Equal sheets, stacked, form the 25 mm long stator core of a 24 V wheel motor. Angles start at the middle of one tooth.

- Magnets: 20 poles turning on a 75 mm bore, about 0.9 T in the gap, 148 Hz.
- Winding: 18 coils, one a tooth; each slot takes 132 strands of 0.53 mm wire, a 0.25 mm liner and a 0.5 mm wedge.
- Three sensors, 4.1 mm wide, lie in slot mouths.
- Axle: 20.06 mm knurled seat; keyway 4 mm wide at 90°, its floor 8.7 mm from the axis.
- Three 3 mm rivets at radius 15.75, at 60°, 180° and 300°.
- At 0° a tie holds a 5.5 mm cable down on the core and must pass round part of it.
- Peak torque 6.4 N m; winding near 110 °C.
- 1,500,000 sheets a year.

At 148 Hz, 0.5 mm electrical steel keeps eddy losses modest without the price of thinner sheet. A progressive die suits 1.5 million a year and makes every sheet alike.

The outside is 74 mm, which leaves a 0.5 mm air gap. Mouths of 4.3 mm admit the sensors, and all 18 are equal so that none adds cogging. Each tooth tip is then 8.6 mm wide and collects 0.9 T, so a parallel tooth of 4.8 mm runs at 1.6 T. The yoke carries half of that flux in 3 mm, at about 1.3 T. The rest of each pitch is slot, from radius 21.5 to 35.3 mm.

Inside the yoke little flux runs, so windows between radii 13 and 18.5 mm save mass. Three spokes, 9 mm wide, surround the 3.1 mm rivet holes. A fourth at 0° is only 5.2 mm wide, so the tie can pull the cable tight against it.

A 3.8 mm tongue reaches into the keyway and keeps the sheets in line.

The part in build123d (millimetres):

```python
"""Lamination."""

from functools import cache
from math import cos, radians, sin, tan
from build123d import *

RING_ID = 79
MAGNET_T = 2
AIR_GAP = 0.5
TEETH = 18
SHEET_T = 0.5
TOOTH_W, SLOT_FLOOR, SLOT_TOP, SLOT_CORNER = 4.8, 21.5, 35.3, 0.5
SLOT_MOUTH = 4.3                                    # all alike, and wide enough for a Hall sensor
CORE_BORE = 20
TONGUE_W, TONGUE_R = 3.8, 8.9
WINDOW_IN, WINDOW_OUT, WINDOW_CORNER = 13, 18.5, 1
RIVET_ANGLES, RIVET_SPOKE = [60, 180, 300], 9       # three riveted spokes; a fourth, narrow one carries the cable
RIVET_HOLE = 3.1
RIVET_R = (WINDOW_IN + WINDOW_OUT) / 2
CORE_R = RING_ID / 2 - MAGNET_T - AIR_GAP
TOOTH_PITCH = 360 / TEETH
CABLE_D = 5.5
TIE_BITE = 0.15


def polar(r, angle, z=0):
    return Vector(r * cos(radians(angle)), r * sin(radians(angle)), z)


def slope(angle):
    return tan(radians(angle))


def corners(sketch, *points):
    """The sketch's vertices that lie at these points."""
    return [sketch.vertices().sort_by_distance((*p, 0))[0] for p in points]


def slot_half_width(x, lined=0):
    """Half the width of a slot, at x along its own middle, inside a lining of that thickness."""
    return x * slope(TOOTH_PITCH / 2) - (TOOTH_W / 2 + lined) / cos(radians(TOOTH_PITCH / 2))


def slot_side(lined=0):
    """One side of a slot about +x: the corner of its floor, the corner under the tooth's tip, and the edge of its mouth."""
    floor, top = SLOT_FLOOR + lined, SLOT_TOP - lined
    return [(floor, -slot_half_width(floor, lined)), (top, -slot_half_width(top, lined)), (top, -SLOT_MOUTH / 2)]


def both_sides(side):
    return side + [(x, -y) for x, y in reversed(side)]


def slot_outline(reach):
    """A slot about +x, with its mouth carried out to reach."""
    return both_sides([*slot_side(), (reach, -SLOT_MOUTH / 2)])


@cache
def slots():
    outline = slot_outline(CORE_R + 1)
    with BuildSketch() as slot:
        Polygon(*outline, align=None)
        fillet(corners(slot, *outline[:2], *outline[-2:]), SLOT_CORNER)
        fillet(corners(slot, outline[2], outline[-3]), SHEET_T / 2)
    with BuildSketch() as ring:
        with PolarLocations(0, TEETH, TOOTH_PITCH / 2):
            add(slot.sketch)
    return ring.sketch


TIE_SPOKE = CABLE_D - 2 * TIE_BITE
SPOKES = [(0, TIE_SPOKE), *[(angle, RIVET_SPOKE) for angle in RIVET_ANGLES]]


def windows(play=0):
    """The openings between the core's spokes, made smaller by play."""
    with BuildSketch() as openings:
        Circle(WINDOW_OUT - play)
        Circle(WINDOW_IN + play, mode=Mode.SUBTRACT)
        for angle, width in SPOKES:
            Rectangle(CORE_R, width + 2 * play, rotation=angle, align=(Align.MIN, Align.CENTER), mode=Mode.SUBTRACT)
        fillet(openings.vertices(), WINDOW_CORNER - play)
    return openings.sketch


@cache
def make_lamination():
    """One sheet of the stator core."""
    with BuildSketch() as bore:
        Circle(CORE_BORE / 2)
        with Locations((0, TONGUE_R)):
            RectangleRounded(TONGUE_W, TONGUE_W, SHEET_T / 2, align=(Align.CENTER, Align.MIN), mode=Mode.SUBTRACT)
    with BuildPart() as sheet:
        with BuildSketch():
            Circle(CORE_R)
            add([bore.sketch, slots(), windows()], mode=Mode.SUBTRACT)
            with Locations(*[polar(RIVET_R, angle) for angle in RIVET_ANGLES]):
                Circle(RIVET_HOLE / 2, mode=Mode.SUBTRACT)
        extrude(amount=SHEET_T)
    return sheet.part


result = make_lamination()
```
